Where the 32 mm output shaft of a subsea rotary actuator leaves its housing, a cap has to keep oil in and sea water out and hold the front bearing. The housing's face is 96 mm square, with a 58 mm bore and four M6 threads on a 72 mm circle at 45°. The bearing's outer ring, 58 mm across, lies 7 mm inside that face and must be backed outside a 50 mm circle, to clear the rollers. With the arm loaded, the ring pushes outward with about 2 kN. The shaft's lip seal is 32 × 47 × 7 mm. Production is twelve a year.

One turned piece in anodised aluminium 6061-T6 does all three jobs. A 7 mm spigot enters the 58 mm bore, and its end backs the bearing's ring between 50 and 58 mm. Under 2 kN that rim, less its chamfers, sees about 4 MPa. Halfway along the spigot, a groove for a 2 mm O-ring seals the bore.

The flange is 12 mm thick, enough for a 47 mm seal seat 7.5 mm deep, so the seal lies half a millimetre below the face. Behind it the bore narrows to 42 mm, which gives the seal a shoulder and still clears the shaft by 5 mm all round. The flange is 84 mm across: M6 heads on a 72 mm circle reach 82 mm, and the housing is 96 mm wide. Four 6.6 mm holes are drilled in a jig.

The model, in CadQuery:

```python
"""Front cap."""

import cadquery as cq

PLAY = 0.05  # off a shaft that runs or slides
LEAD = 0.5  # lead-in chamfer
CLEAR = {3: 3.2, 4: 4.5, 5: 5.5, 6: 6.6, 8: 9, 10: 11}
GROOVE = {2: (1.6, 2.65), 2.5: (2, 3.15), 3: (2.4, 4.15)}  # O-ring cord: depth and width of its groove, 20% squeeze
TAPERED = (32, 58, 17)  # bore, outside, width
SHAFT_D = TAPERED[0]
CAP_BORE = 42
CUP_SHOULDER = 50
CAP_D = 84
CAP_PCD = 72
CAP_SPIGOT = 7
FRONT_CAP_T = 12
REAR_CAP_RECESS = 3  # the 50 mm recess in the spigot stops this far short of the housing's face
SHAFT_SEAL = (SHAFT_D, 47, 7)
SEAL_FLOOR = FRONT_CAP_T - SHAFT_SEAL[2] - 0.5
RIM = 1  # chamfer of the outer rim

spigot_r = (TAPERED[1] - PLAY) / 2
cap_r = CAP_D / 2
shoulder_r = CUP_SHOULDER / 2
bore_r = CAP_BORE / 2
seal_r = SHAFT_SEAL[1] / 2

# The groove of the O-ring, halfway along the spigot
depth, width = GROOVE[2]
root_r = TAPERED[1] / 2 - depth
groove_low = -CAP_SPIGOT / 2 - width / 2
groove_high = -CAP_SPIGOT / 2 + width / 2

# A half section about z, as (radius, z)
section = [
    (spigot_r - LEAD, -CAP_SPIGOT),
    (spigot_r, -CAP_SPIGOT + LEAD),
    (spigot_r, groove_low),
    (root_r, groove_low),
    (root_r, groove_high),
    (spigot_r, groove_high),
    (spigot_r, 0),
    (cap_r - LEAD, 0),
    (cap_r, LEAD),
    (cap_r, FRONT_CAP_T - RIM),
    (cap_r - RIM, FRONT_CAP_T),
    (seal_r + LEAD, FRONT_CAP_T),
    (seal_r, FRONT_CAP_T - LEAD),
    (seal_r, SEAL_FLOOR),
    (bore_r, SEAL_FLOOR),
    (bore_r, -REAR_CAP_RECESS),
    (shoulder_r, -REAR_CAP_RECESS),
    (shoulder_r, -CAP_SPIGOT + LEAD),
    (shoulder_r + LEAD, -CAP_SPIGOT),
]

result = (
    cq.Workplane("XZ")
    .polyline(section)
    .close()
    .revolve(360, (0, 0, 0), (0, 1, 0))
    .faces(">Z")
    .workplane(origin=(0, 0, FRONT_CAP_T))
    .polarArray(CAP_PCD / 2, 45, 360, 4)
    .hole(CLEAR[6])
)
```
